A technician must be able to pull an axis motor by loosening two screws. Please design the adapter that stays on the gearhead and plugs into the fixed flange.

Datum is the flange's top face. Below it is a 24 mm bore, 14.5 mm deep, with two M4 set screws pointing inward 3.8 mm down, 90° apart. The gearhead's face must stand 5.5 mm above the datum. It has a 15.98 mm spigot, 2 mm long, and four M3 threads, 5.5 mm deep, on a 26 mm circle, each 45° from the set screws. A 15 mm coupling turns on the axis and must pass. The flange's neck is 34.6 mm across. Torque reaction is 1.1 Nm at peak. 200 a year.

The ring has two diameters: a 23.98 mm spigot, 7.5 mm long, that centres in the flange, and a 34.6 mm rim, 5.5 mm thick, that sets the gearhead's height. A reamed 16 mm bore centres the gearhead and clears the coupling by 0.5 mm.

The gearhead's screws can only come from the spigot side. Their 6 mm counterbores run 10.5 mm deep and cut scallops into the spigot's edge, leaving 2.5 mm under each head. M3 × 6 screws then reach 3.5 mm into the gearhead. Outside the counterbores 1.3 mm of rim remains.

Two flat-bottomed pockets, 4.1 mm wide and 1.5 mm deep, receive the set screws. They stop the ring from lifting and turning: 1.1 Nm at about 11 mm radius is 50 N a screw. With scallops and pockets on the same piece, milling 6061-T6 suits better than turning.

CAD program (FreeCAD, mm):

```python
"""Gearhead ring."""

import math
import FreeCAD as App
import Part
from FreeCAD import Vector

PILOT_PLAY = 0.02
FLANGE_BORE = 24
NECK_D = 34.6
GEAR_RING_T, GEAR_RING_SPIGOT, LOCK_Z, LOCK_DEPTH = 5.5, 7.5, -3.8, 1.5  # the gearhead's ring plugs into the flange, and two set screws lock it
GEAR_BOLT_R = 13
GEAR_SPIGOT = 16
XP = Vector(1, 0, 0)
YM = Vector(0, -1, 0)
ZP = Vector(0, 0, 1)
CLEARANCE = {2: 2.4, 3: 3.4, 4: 4.5, 5: 5.5}
COUNTERBORE = {3: 6, 4: 7.5, 5: 9.5}
LEAD_IN = 0.4
BOTH = (-1, 1)

GEAR_SCREWS = [(i * GEAR_BOLT_R / math.sqrt(2), k * GEAR_BOLT_R / math.sqrt(2)) for i in BOTH for k in BOTH]
GEAR_SCREW_Z, LOCK_WAYS = 3, (XP, YM)


def lock_spot(way, radius, z=LOCK_Z):
    return Vector(way.x * radius, way.y * radius, z)


# Half section of the ring, with its bore and lead-ins
bore_r = GEAR_SPIGOT / 2
spigot_r = (FLANGE_BORE - PILOT_PLAY) / 2
neck_r = NECK_D / 2
section = [
    (bore_r + LEAD_IN, -GEAR_RING_SPIGOT),
    (spigot_r - LEAD_IN, -GEAR_RING_SPIGOT),
    (spigot_r, -GEAR_RING_SPIGOT + LEAD_IN),
    (spigot_r, 0),
    (neck_r, 0),
    (neck_r, GEAR_RING_T),
    (bore_r + LEAD_IN, GEAR_RING_T),
    (bore_r, GEAR_RING_T - LEAD_IN),
    (bore_r, -GEAR_RING_SPIGOT + LEAD_IN),
]
points = [Vector(r, 0, z) for r, z in section]
profile = Part.Face(Part.makePolygon(points + points[:1]))
ring = profile.revolve(Vector(0, 0, 0), ZP, 360)

holes = []
for x, y in GEAR_SCREWS:
    spot = Vector(x, y, -GEAR_RING_SPIGOT)
    holes.append(Part.makeCylinder(CLEARANCE[3] / 2, GEAR_RING_SPIGOT + GEAR_RING_T, spot, ZP))
    holes.append(Part.makeCylinder(COUNTERBORE[3] / 2, GEAR_RING_SPIGOT + GEAR_SCREW_Z, spot, ZP))
for way in LOCK_WAYS:
    holes.append(Part.makeCylinder(4.1 / 2, LOCK_DEPTH, lock_spot(way, FLANGE_BORE / 2), way * -1))

for hole in holes:
    ring = ring.cut(hole)

result = ring.removeSplitter()
Part.show(result)
```
